The holding-down bolts of a machine's headstock are reached by hand through openings in its side walls. Each opening needs a cover that stays with the machine and opens without tools.

- The opening is 110 mm wide and 70 mm high, in a flat upright steel wall.
- One pivot screw with an 8 mm shoulder, 5.3 mm long under its head, stands on the opening's centre line, 18 mm above its top edge.
- At rest the cover hides the whole opening and returns there by itself.
- Swung aside, it leaves the whole opening clear for a hand and a spanner.
- It's handled with bare hands, in a workshop with some oil and dust.
- 160 a year.

A plate that hangs from its pivot needs no spring or catch: its weight shuts it. I make it 140 x 135 mm, which overlaps the opening by 15 mm at each side and 37 mm below. At 5 mm thick, in S235, it weighs about 0.74 kg, enough to swing back.

Only 10 mm of plate stand above the pivot. Turned right over, the flap then ends 10 mm below the pivot, 8 mm clear of the opening's top edge. With more than 18 mm there, it would still cover part of the opening. The operator holds it up while working.

The 8.4 mm hole turns freely on the 8 mm shoulder, even with paint at its edge. Under the screw's head it's too tight: the 5.3 mm shoulder leaves a 5 mm plate 0.3 mm, but paint on both faces takes about 0.15 mm, and hot-rolled plate can be 0.25 mm over its thickness. Such a flap, 5.4 mm thick, is pinched and doesn't swing back. The screw must have a 6 mm shoulder, which leaves even that flap 0.6 mm. The blank is laser-cut with 3 mm corners, tumbled so that no edge cuts a hand, and painted.

The part in CadQuery (millimetres):

```python
"""Flap."""

import cadquery as cq

FLAP_W = 140
FLAP_H = 135
FLAP_T = 5
FLAP_EDGE = 10
FLAP_HOLE_D = 8.4


def make_flap():
    return (
        cq.Workplane("XY")
        .moveTo(0, FLAP_EDGE - FLAP_H / 2)
        .rect(FLAP_W, FLAP_H)
        .extrude(FLAP_T)
        .edges("|Z")
        .fillet(3)
        .faces(">Z")
        .workplane(origin=(0, 0, 0))
        .hole(FLAP_HOLE_D)
    )


result = make_flap()
```
